Design the base plate that ties one end of a cross bar to a robot's aluminium deck. An actuator pulls on that bar with up to 4.5 kN, forward along the robot and rising at 12 to 19°, 55 mm above the deck. The bar rests on a 10 mm thick steel cheek, 88 mm long fore and aft, which gets welded upright along the middle of the plate. From the plate's centre, the deck has four M8 threads at 38 mm fore and aft and 22 mm to each side, for hexagon screws with 16 mm washers. Hatch covers leave room for 54 mm to the rear and 56 mm to the front. It lives outdoors, and 80 are needed a year.

The steepest pull is the worst for the screws: at 19° it has 4.25 kN along the deck and 1.5 kN upward. The first part tips the plate with 4.25 kN × 55 mm = 234 Nm. Over the 76 mm between the screw rows that lifts one pair with 3.1 kN, or 1.5 kN a screw. The upward part, shared by four, adds 0.4 kN and makes it 1.9 kN.

Each screw sits 17 mm from the cheek's face, so it bends the plate with 32 Nm. Over some 40 mm of width, a thickness of 10 mm keeps this near 48 MPa. S355 is used because the cheek is welded on.

The plate is 104 mm long, which uses the space between the covers but leaves 2 mm at the tighter end. At 72 mm wide it has 14 mm outside the side screws' centres, so the washers lie fully on steel. The holes are 9 mm, which lets two plates on one bar find their threads. Corners have a 6 mm radius. The outline is cut by laser and the holes are drilled in a jig. Once welded to its cheek the plate is painted, as bare S355 would rust outdoors.

The part in build123d (millimetres):

```python
"""Anchor sole."""

from math import acos, sin, tan
from build123d import *

CLEAR = {3: 3.4, 4: 4.5, 5: 5.5, 6: 6.6, 8: 9.0, 10: 11.0, 12: 13.5}


def grid(xs, ys):
    return [(x, y) for x in xs for y in ys]


SOLE_T = 10
ANCHOR_SCREWS = grid((-38, 38), (-22, 22))


def rounded_wire(corners):
    """A closed outline through corners (x, y) or (x, y, radius)."""
    points = [Vector(c[0], c[1]) for c in corners]
    spans = []
    for k, corner in enumerate(corners):
        here, radius = points[k], corner[2] if len(corner) > 2 else 0
        back, ahead = (points[k - 1] - here).normalized(), (points[(k + 1) % len(points)] - here).normalized()
        half = acos(back.dot(ahead)) / 2
        crown = here + (back + ahead).normalized() * (radius / sin(half) - radius) if radius else None
        spans.append((here + back * radius / tan(half), crown, here + ahead * radius / tan(half)))
    edges = []
    for k, (start, crown, end) in enumerate(spans):
        if (start - spans[k - 1][2]).length > 1e-6:
            edges.append(Edge.make_line(spans[k - 1][2], start))
        if crown is not None:
            edges.append(Edge.make_three_point_arc(start, crown, end))
    return Wire(edges)


def outline(corners, plane=Plane.XY):
    face = Face(rounded_wire(corners))
    return plane * (face if face.normal_at().Z > 0 else Face(rounded_wire(corners[::-1])))


def oblong(x0, x1, y0, y1, radius=0, plane=Plane.XY):
    return outline([(x0, y0, radius), (x1, y0, radius), (x1, y1, radius), (x0, y1, radius)], plane)


def centred(width, height, radius=0, plane=Plane.XY):
    return oblong(-width / 2, width / 2, -height / 2, height / 2, radius, plane)


def through(diameter, places, plane=Plane.XY):
    with Locations(plane), Locations(*places):
        Hole(diameter / 2, depth=2000)


with BuildPart() as sole:
    extrude(centred(104, 72, 6), SOLE_T)
    through(CLEAR[8], ANCHOR_SCREWS)

result = sole.part
```
